A screw lid has to seal on a blown bottle's mouth, a flat ring 51.4 mm across outside with a wall of 1.4 to 2.4 mm, and this part does the sealing. Measured down from the lid's flat seat, the mouth comes to rest at 2.4 mm; the lid offers a groove 55.8 mm across and 2.65 mm high directly under the seat, behind a 54.5 mm bore, and a basket 47.8 mm across must pass through the middle. The drink is at up to 80 °C and 0.2 bar, users take the part out by hand to wash it, and 200,000 are needed a year.

Hot drink, food contact and repeated removal point to silicone, at 40 Shore A so that a hand-tightened lid can squeeze it. The ring is 2.5 mm thick and 55.8 mm across, so its rim lodges 0.65 mm deep in the groove and it stays in the lid. The 48 mm bore lets the basket through and lies bare, where a fingernail can hook the ring out.

A flat ring would spread the squeeze over the whole mouth. A lip 1 mm wide and 0.6 mm high concentrates it instead. The lip's mean diameter is 50 mm, which keeps it on the mouth even where the wall is only 1.4 mm. With the lid home, 3.1 mm of rubber is squeezed by 0.7 mm, or 23%.

The ring is compression moulded. The parting line runs at mid height, away from the lip and the seat face.

The part in FreeCAD (millimetres):

```python
"""Neck gasket, the lip pointing down; z counts up from the ring's lower face, and the lid's seat is at z = 2.5."""

import FreeCAD as App
import Part
from FreeCAD import Vector

DOG_R = 23.9
SEAT_R = 27.9
GASKET_T, GASKET_BORE, LIP_R, LIP_W, LIP_H = 2.5, DOG_R + 0.1, 25, 1, 0.6  # 40 Shore A; its bore passes the basket, whose radius is DOG_R, and lies bare for a fingernail

lip_base = Vector(0, 0, -LIP_H)
lip = Part.makeCylinder(LIP_R + LIP_W / 2, 2 * LIP_H, lip_base).cut(
    Part.makeCylinder(LIP_R - LIP_W / 2, 2 * LIP_H, lip_base)
)
lip = lip.makeFillet(0.35, [e for e in lip.Edges if e.BoundBox.ZMax < 0])

gasket = Part.makeCylinder(SEAT_R, GASKET_T).cut(Part.makeCylinder(GASKET_BORE, GASKET_T))
gasket = gasket.makeFillet(0.3, [e for e in gasket.Edges if isinstance(e.Curve, Part.Circle)])
gasket = gasket.fuse(lip).removeSplitter()

result = gasket
Part.show(result)
```
